Each channel of an eight-channel pipette has one of these pistons, so 24,000 a year are needed. Distances are in mm from the middle of its O-ring.
- O-ring: 5.8 bore, 1.2 cord, greased, to be squeezed 10 to 20 %.
- Barrel: 8.0 bore, parallel to 1.4 below the ring at the bottom of the stroke, and to 1.9 above it at the top. At the bottom the barrel narrows to 7.8 and closes 1.9 below the ring.
- Passage: from there a hole 3.8 wide, narrowing to 3.2, leads 16 below the ring into the tip. Air left in it softens the dose, so keep it small.
- Carrier: a plate 1.3 to 1.4 thick, underside 33.2 above the ring, with a slot 2.6 wide. Free height above the plate: 1.3.
- Travel 30.3; seal drag about 1.8 N sliding and 2.1 N on breaking away, both ways.

The ring's groove decides how this piece is made. A parting line across the seat would leak, so the piston is moulded in PEI with stock in the groove, which is then turned to 5.95 mm diameter and 1.4 mm width. The gland is (8 − 5.95) / 2 = 1.03 mm deep and squeezes the cord about 14 %.

Lands of 7.8 mm guide the piston on both sides of the ring, with 0.1 mm clearance. They end 1.3 mm below and 1.8 mm above it, inside the parallel bore at both ends of the stroke.

A nose tapering from 2.8 to 2.2 mm reaches 17 mm below the ring. At the bottom of the stroke it fills about half of the passage. Its end is also the place for the gate, since it touches nothing.

Above, a 3.8 mm stem leads to a 2.4 mm neck for the carrier's slot and a head 1 mm high, which fits under the 1.3 mm limit.

The model, in FreeCAD:

```python
"""Piston."""

import FreeCAD as App
import Part
from FreeCAD import Vector

BLOCK_TOP = 36.1
SHELF_Z = BLOCK_TOP + 0.1
SHELF_T = 1.4
RING_SEAT = 5.95
RING_GROOVE = 1.4
RING_Z = 3
PISTON_D, PISTON_STEM, PISTON_NECK = 7.8, 3.8, 2.4
PISTON_TOP = SHELF_Z - RING_Z + SHELF_T + 1
CONE_L = 13
PISTON_NOSE = -RING_Z - CONE_L - 1


def outline(*corners):
    """A face in the XZ plane through corners (u, v)."""
    points = [Vector(u, 0, v) for u, v in corners]
    return Part.Face(Part.makePolygon(points + points[:1]))


stock = 0

land, seat, flank, top = PISTON_D / 2, RING_SEAT / 2 + stock, RING_GROOVE / 2 - stock, SHELF_Z - RING_Z
stem, neck, head = PISTON_STEM / 2, PISTON_NECK / 2, PISTON_TOP - 1
profile = outline((0, PISTON_NOSE), (1.1, PISTON_NOSE), (1.4, -1.65),  # the nose fills about half of the passage
                  (land - 0.3, -1.6), (land, -1.3), (land, -flank), (seat, -flank), (seat, flank), (land, flank), (land, 1.8), (stem, 2),
                  (stem, top), (neck, top), (neck, head), (stem, head), (stem, PISTON_TOP), (0, PISTON_TOP))
part = profile.revolve(Vector(0, 0, 0), Vector(0, 0, 1), 360)

# round the rims of the nose and the top
rims = [e for e in part.Edges
        if min(abs(e.CenterOfMass.z - z) for z in (PISTON_NOSE, PISTON_TOP)) < 1e-6
        and isinstance(e.Curve, Part.Circle)]
part = part.makeFillet(0.5, rims)

result = part
Part.show(result)
```
